This lid covers a battery opening of 244 × 112 mm in the flat top of an outdoor washing robot. Measure from the opening's centre, on the cover's surface. A foam seal surrounds the opening, 254 × 122 mm inside and 273 × 141 mm outside, and should be squeezed to 2 mm. The hinge's pin lies 77 mm behind the centre and 18 mm up; its leaf reaches forward over the lid, with its underside 15 mm up and two 4.1 mm holes, 60 mm behind the centre and 8 mm each side. In front, a sliding catch bolt reaches to 62 mm from the centre, its underside 15.1 mm up. The user opens it by hand to 125 degrees. 150 a year.

Hinge and catch both want the lid's top 15 mm above the cover, and the seal takes 2 mm of that. A pan with 13 mm walls fills the rest, so the walls are what press on the foam.

It is laser cut from 1.2 mm 5052 and all four edges are folded down. The folds also keep the thin top flat between a single hinge and a single catch. At 268 × 136 mm it overlaps the opening by 12 mm all round, and each wall lands on the foam band.

The front edge lies 68 mm from the centre, so the catch bolt covers 6 mm of it. The foam under the walls seals the lid's rim, but not its corners. Folding leaves each corner a slit of 0.3 mm between the walls and a notch 2.4 mm square in the top, and both would let rain in behind the foam. So all four are TIG welded shut with filler, and dressed, before the lid is coated; the model leaves out the weld. Two 4.1 mm holes take the hinge's rivets. The walls' cut edges are broken 0.3 mm, since the user's hand meets them and powder draws thin on a sharp edge; then powder coating covers them.

The part in build123d (millimetres):

```python
"""Hatch. z = 0 is the lid's top, 15 above the cover's surface; the walls point down and the hinge is toward +y.
Its four corners are TIG welded shut and dressed; the weld is not drawn."""

import math
from build123d import *

THIN = 1.2
PLATE = 3
SEAM = 0.2  # each wall stands back so far at a folded corner
RIVET_HOLE = 4.1
EDGE_BREAK = 0.3  # on the walls' cut edges, which a hand meets
HATCH_W = 268
HATCH_L = 136
HATCH_H = 13
HINGE_Y = HATCH_L / 2 + 9
HINGE_RIVETS, HINGE_RIVET_Y = (-8, 8), 17


def at(origin, z_dir=(0, 0, 1), x_dir=None):
    """A place whose z axis points along z_dir."""
    x_dir = x_dir or ((0, z_dir[0], 0) if abs(z_dir[0]) == 1 else (1, 0, 0))
    return Plane(origin, x_dir=x_dir, z_dir=z_dir).location


def corners(width, length):
    return [(-width / 2, -length / 2), (width / 2, -length / 2), (width / 2, length / 2), (-width / 2, length / 2)]


def outline(points, plane=Plane.XY):
    """A closed polygon as a sketch that faces along the plane's normal."""
    area = sum(a[0] * b[1] - a[1] * b[0] for a, b in zip(points, [*points[1:], points[0]]))
    with BuildSketch(plane) as sketch:
        Polygon(*(points if area > 0 else points[::-1]), align=None)
    return sketch.sketch


def inset(points, distances):
    """A closed anticlockwise polygon with each side moved inward by its distance."""
    line, moved = [Vector(p) for p in points], []
    for k, point in enumerate(line):
        before, after = (point - line[k - 1]).normalized(), (line[(k + 1) % len(line)] - point).normalized()
        moved.append(point + (after * distances[k - 1] - before * distances[k]) / before.cross(after).Z)
    return [(p.X, p.Y) for p in moved]


def pan(points, t, walls, plane=Plane.XY, radius=None):
    """Adds a sheet-metal base and its flanges to the part being built. points: the base's outside, anticlockwise.
    walls: for each side the corners (out, up) that its flange runs through; flanges are mitred to their neighbours."""
    count, radius = len(points), radius or t
    paths = [[Vector(0, 0), *map(Vector, wall)] for wall in walls]
    slopes = [[0, *(math.atan2((b - a).Y, (b - a).X) for a, b in zip(path, path[1:]))] for path in paths]
    angles = [[b - a for a, b in zip(row, row[1:])] for row in slopes]
    setbacks = [[(radius + t if a > 0 else radius) * math.tan(abs(a) / 2) for a in row] + [0] for row in angles]
    base = inset(points, [row[0] for row in setbacks])
    extrude(outline(base, plane), amount=t)
    for k, path in enumerate(paths):
        a, b = Vector(base[k]), Vector(base[(k + 1) % count])
        way = (a - b).normalized()
        turns = {other: way.get_angle(Vector(points[other]) - Vector(points[(other + 1) % count])) for other in ((k + 1) % count, k - 1)}
        reliefs = [t if walls[other] and turn < 80 else 0 for other, turn in turns.items()]
        leg, ends = plane.location * at(b, (0, 0, 1), way), [reliefs[0], (a - b).length - reliefs[1]]
        for j, angle in enumerate(angles[k]):
            centre = radius + t if angle > 0 else -radius
            hinge = Axis((0, 0, centre), (math.copysign(1, angle), 0, 0)).located(leg)
            revolve(outline([(ends[0], 0), (ends[1], 0), (ends[1], t), (ends[0], t)], Plane(leg * Rot(90, 0, 0))), hinge, abs(math.degrees(angle)))
            leg = leg * Pos(0, 0, centre) * Rot(math.degrees(angle), 0, 0) * Pos(0, 0, -centre)
            length = (path[j + 1] - path[j]).length - setbacks[k][j] - setbacks[k][j + 1]
            rim, tips = inset(points, [-wall[j][0] if wall else 0 for wall in walls]), list(ends)
            for i, corner, other, inward in ((0, (k + 1) % count, (k + 1) % count, 1), (1, k, k - 1, -1)):
                if walls[other]:
                    gap = t * math.tan(math.asin(math.sin(math.radians(turns[other] / 2)) * math.sin(slopes[k][1]))) + SEAM
                    tips[i] = (Vector(rim[corner]) - b).dot(way) + inward * (gap + setbacks[other][j + 1] * math.cos(slopes[other][j + 1]))
            roots = tips if path[j + 1].X == path[j].X else ends
            extrude(outline([(roots[0], 0), (roots[1], 0), (tips[1], length), (tips[0], length)], Plane(leg)), amount=t)
            leg, ends = leg * Pos(0, length, 0), tips


def pierce(places, d, depth):
    """Holes square to a sheet, from each place both up and down to that depth."""
    with Locations(*places):
        Cylinder(d / 2, 2 * depth, mode=Mode.SUBTRACT)


with BuildPart() as hatch:
    pan(corners(HATCH_W, HATCH_L), THIN, [[(0, HATCH_H)]] * 4, Plane(at((0, 0, 0), (0, 0, -1))))
    pierce([Pos(x, HINGE_Y - HINGE_RIVET_Y) for x in HINGE_RIVETS], RIVET_HOLE, PLATE)
    chamfer(hatch.edges().group_by(Axis.Z)[0].filter_by(lambda e: e.length > HATCH_H), EDGE_BREAK)  # the long edges only: the short ones vanish in the welds

result = hatch.part
```
